A ball bearing in the end shield of a robot's motor locates the rotor lengthwise. Something must keep the bearing in its seat.

- The bearing is 40 x 52 x 7 mm and stands 0.1 mm proud of the shield's inner face, which is the datum.
- Only its outer ring may be touched. The shaft's shoulder beside it is 43.5 mm across and turns at up to 2,750 rpm.
- A rotor hub turns 4.5 mm above the datum.
- Three M3 screws come through the shield from outside, on a 59 mm circle. Their heads are on the far side, and their ends reach 2.2 mm above the datum.
- Thrust from gear and preload spring is up to 500 N, in either direction.
- Each arm has two such motors, so 600 a year are needed.

With so little height, a flat ring is the natural form. It is laser-cut from 2 mm stainless 304 and tapped.

The bore is 48 mm. It overlaps the bearing's outer ring by 2 mm all round and clears the turning shoulder by 2.25 mm. The outside is 66 mm, which leaves metal round the threads on their 59 mm circle.

Screws from outside need threads here, and nuts would come too near the rotor. Two millimetres give an M3 thread four turns. At 500 N each screw carries 167 N, which steel threads of that length bear easily. The ring lies 0.1 mm above the shield and ends at 2.1 mm, so 2.4 mm remain to the hub.

Because the bearing stands proud, the ring presses on it before it can reach the shield. The outer ring is thus truly clamped, without a seat depth held to a few microns.

The part in CadQuery (millimetres):

```python
"""Large bearing cover. Clamps the rear bearing in the end shield, where it takes the wave generator's thrust both ways.
The shield's inner face lies at z = -95, and the rotor hub is toward +Z."""

import cadquery as cq

NIP = 0.1  # a clamped bearing stands proud of its seat
rear = (40, 52, 7)
COVER_T = 2  # the cover that clamps the rear bearing
z_shield = -95

result = (
    cq.Workplane("XY", origin=(0, 0, z_shield + NIP))
    .circle((rear[1] + 14) / 2)
    .circle((rear[1] - 4) / 2)
    .polarArray((rear[1] + 7) / 2, 0, 360, 3)
    .circle(3 / 2)  # cover screws
    .extrude(COVER_T)
)
```
